- Carries one end of the floor boards in a firewood shelter, along the foot of a side wall.
- Datum: floor top level, inner face of the wall, mid-depth.
- Posts at both ends, with faces 340 mm apart.
- Rests on two leg tongues. Each covers the last 40 mm of length and the first 37 mm in from the wall, with its top 45 mm below the datum.
- Four floor boards, 21 mm thick and 70 mm wide, centred 41 and 123 mm either side, end 38 mm from the wall. Their screws stand 66 mm from the wall.
- The wall's base board has screw holes 41 mm either side, 20 mm below the datum.
- Four slats, centred like the boards, have screw holes 15 mm either side of their centres, 43 mm above the datum.
- Load: up to 500 N from the boards.
- Damp air from the ground.
- Quantity: 800 a year.

The boards end 38 mm from the wall and the slats need a fixing 43 mm above the floor, so one L-shaped piece does both jobs. It is pine, 80 × 105 mm and 340 mm long, with a rebate 43 mm wide routed along it. That leaves a ledge 24 mm thick under the boards and an upright 37 mm thick, which stands on the leg tongues and rises 60 mm above the floor.

Loaded boards sag and bear on the ledge's free edge, 43 mm inside the upright, which tries to roll the piece inward. The slat screws, 88 mm above its underside, resist with 500 × 43 / 88 = 244 N, shared by eight.

The ledge bends across the grain: 21,500 Nmm / (340 × 24² / 6) = 0.66 MPa. This is pine's weak direction, where structural softwood is rated at only 0.4 MPa, so the ledge alone may split off. Five countersunk 5 × 70 mm screws, of stainless steel against the damp, therefore tie it to the upright. They are driven in from the wall side 30 mm below the floor top, at mid-length and 82 and 150 mm either side, with their heads sunk flush before the base board covers them. They have 3.5 mm pilots 70 mm deep, drilled with a long-series bit, or they could split the ledge themselves: they run 9 mm under its top face, and the outer two are 20 mm from its ends. They stand 15 mm above the underside and would hold a split ledge with 21,500 / 15 / 5 = 287 N each. A load test must confirm it. Pilots for the floor screws are 20 mm deep and stop 4 mm short of the underside.

The part in CadQuery (millimetres):

```python
"""Floor bearer. The origin is at floor top level and mid-depth, 40 mm in from the wall's inner face; +x points to the wall."""

import cadquery as cq

WIDTH, DEPTH = 910, 450
POST = 55
FOOT = 110  # ground clearance
WALL_TOP = 1385
LEVELS = (205, 640, 1065)  # tops of the floor and the two shelves
RAIL_H = 40
CLAD = 18  # thickness of slats, base boards and back boards
EASE = 2  # radius on the long edges of planed stock
PLAY = 1
OPENING, BAY = WIDTH - 2 * POST, DEPTH - 2 * POST
CORE = POST - CLAD  # width of the framing behind the slats
SLAT_PITCH = 82
SLAT_Y = [(k - 1.5) * SLAT_PITCH for k in range(4)]  # the deck boards lie at the same pitch
BASE_H = 110
BASE_TOP = FOOT + BASE_H
DECK_T, BEARER_W, BEARER_H = 21, 80, 45
KERB = 60  # the bearers rise behind the slats
CLAD_SCREW = (4, 50)
DECK_SCREW = (4, 40)
CROSS_SCREW = (5, 70)  # ties the ledge to the upright, as the wood alone may split
PILOT = {4: 2.8, 4.8: 3.3, 5: 3.5, 6: 4}
END_GAP = 28
SLAT_PAIR = (-15, 15)
SLAT_SCREW_Z, DECK_SCREW_X = (BASE_TOP + END_GAP, WALL_TOP - END_GAP), OPENING / 2 - PLAY - END_GAP


def pilot(screw, grip):
    """Pilot hole for a screw that has passed through `grip` of other pieces; past 12 drill diameters the screw cuts its own way."""
    d = PILOT[screw[0]]
    return d, min(screw[1] - grip + PLAY, 12 * d)


BEARER_X = (WIDTH - BEARER_W) / 2 - CLAD
LEDGE_HOLES = [(DECK_SCREW_X - BEARER_X, y) for y in SLAT_Y]
SIDE_HOLES = [*[(y, -RAIL_H / 2) for y in SLAT_Y[1:3]],
              *[(y + n, SLAT_SCREW_Z[0] - LEVELS[0]) for y in SLAT_Y for n in SLAT_PAIR]]
CROSS_HOLES = [(y, -30) for y in (-150, -SLAT_PITCH, 0, SLAT_PITCH, 150)]

# rebate for the deck boards
rebate = (
    cq.Workplane("XY", origin=(-BEARER_W / 2 - CORE, 0, -DECK_T))
    .box(BEARER_W, BAY, DECK_T + KERB, centered=(False, True, False))
)

bearer = (
    cq.Workplane("XY", origin=(0, 0, (KERB - BEARER_H) / 2))
    .box(BEARER_W, BAY, BEARER_H + KERB)
    .edges("|Y")
    .fillet(EASE)
    .cut(rebate)
)

# screws of the deck boards, down into the ledge
bearer = (
    bearer.copyWorkplane(cq.Workplane("XY", origin=(0, 0, -DECK_T)))
    .pushPoints(LEDGE_HOLES)
    .hole(*pilot(DECK_SCREW, DECK_T))
)

# screws of the cladding, in from the outer side
bearer = (
    bearer.copyWorkplane(cq.Workplane("YZ", origin=(BEARER_W / 2, 0, 0)))
    .pushPoints(SIDE_HOLES)
    .hole(*pilot(CLAD_SCREW, CLAD))
)

# cross screws, sunk flush under the base board; piloted to their full length, as the ledge is thin
bearer = (
    bearer.copyWorkplane(cq.Workplane("YZ", origin=(BEARER_W / 2, 0, 0)))
    .pushPoints(CROSS_HOLES)
    .cskHole(PILOT[CROSS_SCREW[0]], 2 * CROSS_SCREW[0], 90, CROSS_SCREW[1])
)

result = bearer
```
